- Drives a wing's gear from a small motor that reverses about 60 times a second, peaking near 38,600 rpm.
- Motor shaft: 0.8 diameter, with a flat 0.3 from the axis. The flat starts 3.5 from the motor's face and runs to the shaft's end at 5.4. The motor's tiny preloaded bearings must not take assembly force.
- Mating wheel: acetal, 82 teeth, normal module 0.3, 20 degrees, left-hand helix of 12 degrees, profile shift -0.65, tip radius 12.68. It lies from 3.8 to 5.0 from the motor's face, at a centre distance of 13.495.
- Ratio wanted: 13.7 to 1.
- Torque: up to 0.82 N mm, both ways.
- Dry, indoors. 40 a year.

A ratio of 13.7 on 82 teeth leaves six for the pinion, with a right-hand helix. Six teeth undercut below a profile shift of about 0.63; the wheel's -0.65 is matched by +0.65, which just clears that and keeps the centre distance. At full height such teeth would run to a point, so I take 0.075 off the tips. That leaves a land of about 0.075 mm.

The width is 1.8 mm: 0.3 over the wheel on either side, and just within the shaft's flat.

The bore is a D with 0.02 mm of play for retaining compound. A press fit would push through the motor's bearings. Between bore and tooth root 0.33 mm of metal remains.

Free-cutting brass turns and hobs cleanly at this size and runs dry on acetal. The blank is turned and drilled in one chucking, the D is broached, and the teeth are hobbed on that bore.

The model, in FreeCAD:

```python
"""Pinion; z = 0 is its end toward the motor, 3.5 from the motor's face."""

import FreeCAD as App
import Part
from FreeCAD import Vector
from math import acos, atan2, cos, degrees, pi, radians, sin, tan

MODULE, PRESSURE_ANGLE = 0.3, 20
HELIX = 12  # right hand on the pinion, left on the gear, so that each tooth takes over well before the last lets go
TRANSVERSE_MODULE = MODULE / cos(radians(HELIX))
PINION_TEETH = 6
PROFILE_SHIFT = 0.65  # plus on the pinion, so that it is not undercut; minus on the gear
PINION_TOPPING = 0.075  # off its tips, to leave them a land
BACKLASH = 0.02  # on each wheel
PINION_R = TRANSVERSE_MODULE * PINION_TEETH / 2 + MODULE * (1 + PROFILE_SHIFT) - PINION_TOPPING
PINION_L = 1.8
PINION_PLAY = 0.02  # for retaining compound, since a press fit would overload the motor's bearings
MOTOR_SHAFT_D = 0.8
MOTOR_SHAFT_FLAT = 0.3

ORIGIN, Z_AXIS = Vector(0, 0, 0), Vector(0, 0, 1)


def polar(r, angle):
    return Vector(r * cos(radians(angle)), r * sin(radians(angle)), 0)


def tooth_gap(teeth, shift):
    """One involute gap, centred on +x, from the root circle to just beyond the tips."""
    alpha, pitch_r = atan2(tan(radians(PRESSURE_ANGLE)), cos(radians(HELIX))), TRANSVERSE_MODULE * teeth / 2
    base_r, root_r, out_r = pitch_r * cos(alpha), pitch_r + MODULE * (shift - 1.25), pitch_r + MODULE * (shift + 1.05)
    involute = lambda a: tan(a) - a
    at_pitch = (TRANSVERSE_MODULE * pi / 2 - 2 * MODULE * shift * tan(alpha) + BACKLASH) / (2 * pitch_r)
    half = lambda r: degrees(at_pitch + involute(acos(min(base_r / r, 1))) - involute(alpha))
    start_r = max(base_r, root_r)
    radii = [start_r + (out_r - start_r) * share for share in (0, 0.1, 0.3, 0.6, 1)]
    sides = []
    for way in (1, -1):
        flank = [polar(r, way * half(r)) for r in radii]
        side = [Part.Arc(*flank[:3]).toShape(), Part.Arc(*flank[2:]).toShape()]
        if root_r < start_r:
            side = [Part.makeLine(polar(root_r, way * half(root_r)), flank[0])] + side
        sides.append(side)
    root, out = [Part.Arc(polar(r, half(r)), Vector(r, 0, 0), polar(r, -half(r))).toShape() for r in (root_r, out_r)]
    return Part.Wire(sides[0] + [out] + sides[1][::-1] + [root])


def helical_gap(teeth, shift, width, helix):
    """The gap twisted through a wheel's width; it is centred on +x halfway up."""
    twist = degrees(2 * width * tan(radians(helix)) / (TRANSVERSE_MODULE * teeth))
    profile = tooth_gap(teeth, shift)
    profile.rotate(ORIGIN, Z_AXIS, -twist / 2)
    sweep = Part.BRepOffsetAPI.MakePipeShell(Part.Wire(Part.makeLine(ORIGIN, Vector(0, 0, width))))
    sweep.setAuxiliarySpine(Part.Wire(Part.makeHelix(360 / twist * width, width, 1)), True, 0)
    sweep.add(profile)
    sweep.build()
    sweep.makeSolid()
    return sweep.shape()


def pinion_bore():
    """A D for the motor's flatted shaft."""
    r = (MOTOR_SHAFT_D + PINION_PLAY) / 2
    flat = MOTOR_SHAFT_FLAT + PINION_PLAY / 2
    keep = Part.makeBox(flat + 2 * r, 4 * r, PINION_L + 2, Vector(-2 * r, -2 * r, -1))
    return Part.makeCylinder(r, PINION_L).common(keep)


gap, bore = helical_gap(PINION_TEETH, PROFILE_SHIFT, PINION_L, HELIX), pinion_bore()
pinion = Part.makeCylinder(PINION_R, PINION_L)
pinion.rotate(ORIGIN, Z_AXIS, 180 / PINION_TEETH)  # puts the cylinder's seam in a gap, clear of the tips
pinion = pinion.cut(bore)
for i in range(PINION_TEETH):
    pinion = pinion.cut(gap.rotated(ORIGIN, Z_AXIS, (i + 0.5) * 360 / PINION_TEETH))

result = pinion
Part.show(result)
```
